The fuel tank drains through a rubber plug in its floor. The plug's bead holds it in a 14 mm hole, and it can be pulled out only when its hollow shank folds inward. We need a part that stops the shank from folding while the heater is wheeled about, yet comes out by hand or with a screwdriver blade.

Heights are from the underside of the tank's floor. The plug's bore is 7 mm across and blind: it opens 5 mm below the floor and ends 6.5 mm above it. The rubber round its mouth is 12 mm across. The plug's own flange, 24 mm across, lies against the floor and is 3 mm thick. The bead grips just above the 1 mm floor.

Expect mud, frost and spilt kerosene. Fuel pressure on the plug is negligible. 40,000 a year.

The shank folds only if its bore can close, so a stiff pin in the bore locks the plug. I mould it in PA6, which stands kerosene.

The pin is 7.6 mm across at its root and 7.4 mm near its tip, so it stretches the 7 mm bore by 0.4 to 0.6 mm and stays by friction. It is 11 mm long in a bore of 11.5 mm. Its tip therefore ends 6 mm above the floor's underside, well past the bead, without bottoming. The tip tapers to 5.6 mm to find the hole.

The 18 mm head stands 3 mm out all round the plug's 12 mm mouth. It also leaves 2 mm to the plug's flange, enough for a fingernail or a blade.

The pin is hollow from the head side, which keeps its wall near 1.5 mm, like the 1.6 mm head, so that it cools evenly. Both taper for the mould.

The part in CadQuery (millimetres):

```python
"""Drain cap, pin up. z = 0 is the head's upper face, at the plug's mouth, 5 mm below the underside of the tank's floor."""

import cadquery as cq

DRAIN_BORE = 7

r = DRAIN_BORE / 2 + 0.3

result = (
    cq.Workplane("XZ")
    .polyline([
        (0, 11), (r - 1, 11), (r - 0.1, 9), (r, 0), (9, 0),
        (8.9, -1.6), (r - 1.5, -1.6), (r - 1.7, 9), (0, 9),
    ])
    .close()
    .revolve(360, (0, 0, 0), (0, 1, 0))
)
```
